Inside a drone's sealed power box, two contactors feed six fuses. Design the conductor between them.

Put the origin midway between the first pair of fuse bolts. The fuses' near ends take M6 bolts at x = 0, -40 and -80 mm, each at y = ±12 mm. The contactors' two M8 studs stand at x = 36 mm, y = ±22 mm. A thin fused lead needs an M6 terminal at x = -20, y = -10. All seats lie in one plane.

Current is 300 A in hover and 700 A for seconds, at up to 403 V. Either contactor may carry it alone. Another live bar begins at x = +56 mm; keep at least 8 mm of air to it. The box has no fan, so losses should be small. We build 30 boxes a year.

With every seat in one plane, a flat plate will do. It is cut by laser from 4 mm copper and tinned, which needs no tool for 30 a year.

The main strip is 44 mm wide and covers both rows of fuse bolts. Its 176 mm² carries 300 A at 1.7 A/mm². Through the first pair of 6.6 mm holes 123 mm² remains, or 2.4 A/mm². Even if all the current ran the whole 116 mm, the loss would be about 1 W.

At the studs a cross strip, 20 mm wide and 64 mm long, surrounds both 8.5 mm holes, so either contactor feeds the whole bar. It ends 10 mm beyond the studs, which leaves 10 mm of air to the next bar. The thin lead has its own 6.6 mm hole between two fuse bolts. Corners are rounded by 3 mm.

CAD program (build123d, mm):

```python
"""Outlet bar. Plus, from both contactors to the six fuses.

The origin lies midway between the first pair of fuse bolts, so the point midway between the studs is at x = 36."""

from build123d import *

OUTLETS = (-80, -40, 0)
PLUS_Y = 79
BAR_W = 20
BAR_T = 4
BAR_TAP = (-20, -10)
FUSE_PITCH = 67
CONTACTOR_X = 51
CONTACTOR_BODY = (60, 42)
CONTACTOR_STUD = 15
CHANNELS = {"A": 1, "B": -1}  # the side of the box on which each has its converter, board and contactor
CONTACTOR_Y = [side * (CONTACTOR_BODY[1] / 2 + 1) for side in CHANNELS.values()]
OUTLET_STUDS, INLET_STUDS = ([(CONTACTOR_X + side * CONTACTOR_STUD, y) for y in CONTACTOR_Y] for side in (-1, 1))


def both_walls(xs, y):
    return [(x, side * y) for side in (1, -1) for x in xs]


def copper_bar(strips, holes):
    """Strips (x0, x1, y, width) cut as one."""
    with BuildPart() as bar:
        with BuildSketch() as outline:
            for x0, x1, y, width in strips:
                with Locations(((x0 + x1) / 2, y)):
                    Rectangle(x1 - x0, width)
            fillet(outline.vertices(), 3)
            for size, places in holes:
                with Locations(*places):
                    Circle(size / 2, mode=Mode.SUBTRACT)
        extrude(amount=BAR_T)
    return bar.part


FUSE_Y, BAR_END = PLUS_Y - FUSE_PITCH, BAR_W / 2

stud = CONTACTOR_X - CONTACTOR_STUD
strips = [(OUTLETS[0] - BAR_END, stud, 0, 2 * FUSE_Y + BAR_W), (stud - BAR_END, stud + BAR_END, 0, 2 * CONTACTOR_Y[0] + BAR_W)]

result = copper_bar(strips, [(6.6, [*both_walls(OUTLETS, FUSE_Y), BAR_TAP]), (8.5, OUTLET_STUDS)])
```
